Torque of up to 2.0 N m passes through this part from a brake's friction disc to an 18 mm motor shaft, with the disc free to slide by a few tenths of a millimetre. Measured from the part's front face, the disc's internal teeth (module 1, 26 teeth, 20°, 24.5 mm at the tips and 28.5 mm at the roots) lie between −0.3 and 2.7 mm, an armature that does not turn ends at −0.5 mm, a 21 mm shaft collar stands at 8 mm, and a fixed bore of 31 mm begins at 6.6 mm. The shaft's 3 × 3 × 6 key is centred at 3.8 mm and its top is 10.2 mm from the axis; retaining compound holds the part on its 17.97 mm seat, against the collar; 20,000 parts are needed a year, and the disc is fitted over them by hand.

The disc's teeth fix module and number, and the collar suggests the length: 8 mm fills the seat and covers the whole key. C45 is turned, its keyway broached, and the teeth hobbed on the bore so that they run true to the shaft.

Tips are 28 mm and roots 23.5 mm, which clears the disc's teeth at both ends of their height. Teeth are 0.06 mm thinner than nominal, so the disc slides freely. At the 13 mm pitch radius, 2.0 N m is 154 N shared by 26 teeth.

The keyway reaches 10.4 mm from the axis, 0.2 mm over the key. Its corners leave 1.2 mm of steel under the tooth gaps, the thinnest place in the ring that carries the teeth. A 0.4 mm bevel at both ends of the teeth helps the disc over them.

The part in CadQuery (millimetres):

```python
"""Brake hub."""

import math
import cadquery as cq

LEAD_IN = 0.4
HUB_MODULE, HUB_TEETH, HUB_BORE, HUB_L, BACKLASH = 1, 26, 18, 8, 0.06
HUB_KEY_W = 3
HUB_KEYWAY = 1.4


def tan(degrees):
    return math.tan(math.radians(degrees))


def turned(x, y, degrees):
    a = math.radians(degrees)
    return x * math.cos(a) - y * math.sin(a), x * math.sin(a) + y * math.cos(a)


def section(points):
    """Half the section of a round piece, through (diameter, z)."""
    return cq.Workplane("XZ").polyline([(d / 2, z) for d, z in points]).close()


def ring_points(outside, bore, length, bevel):
    return [(bore + 2 * bevel, 0), (outside - 2 * bevel, 0), (outside, bevel), (outside, length - bevel),
            (outside - 2 * bevel, length), (bore + 2 * bevel, length), (bore, length - bevel), (bore, bevel)]


def gear_sketch(tip_d, root_d, thinning):
    """Involute teeth of the brake hub, 20 degrees; one tooth lies on +x."""
    pitch_r = HUB_MODULE * HUB_TEETH / 2
    base_r = pitch_r * math.cos(math.radians(20))
    pitch_angle = 360 / HUB_TEETH

    def flank(r, side, tooth):
        roll = math.acos(min(base_r / r, 1))
        half = (math.pi * HUB_MODULE / 2 - thinning) / (2 * pitch_r) + tan(20) - math.radians(20) - math.tan(roll) + roll
        return turned(r, 0, tooth * pitch_angle + side * math.degrees(half))

    root_r, tip_r = root_d / 2, tip_d / 2
    sketch = cq.Workplane("XY").moveTo(*flank(root_r, -1, 0))
    for k in range(HUB_TEETH):
        sketch = (
            sketch
            .threePointArc(flank(pitch_r, -1, k), flank(tip_r, -1, k))
            .threePointArc(turned(tip_r, 0, k * pitch_angle), flank(tip_r, 1, k))
            .threePointArc(flank(pitch_r, 1, k), flank(root_r, 1, k))
            .threePointArc(turned(root_r, 0, (k + 0.5) * pitch_angle), flank(root_r, -1, (k + 1) % HUB_TEETH))
        )
    return sketch.close()


HUB_D = HUB_MODULE * (HUB_TEETH + 2)

blank = section(ring_points(HUB_D + 0.02, HUB_BORE, HUB_L, LEAD_IN)).revolve(360, (0, 0, 0), (0, 1, 0))
keyway = cq.Workplane("XY").box(HUB_BORE / 2 + HUB_KEYWAY, HUB_KEY_W, HUB_L, centered=(False, True, False))

hub = (
    gear_sketch(HUB_D, HUB_D - 4.5 * HUB_MODULE, BACKLASH)
    .extrude(HUB_L)
    .intersect(blank)
    .cut(keyway)
)

result = hub
```
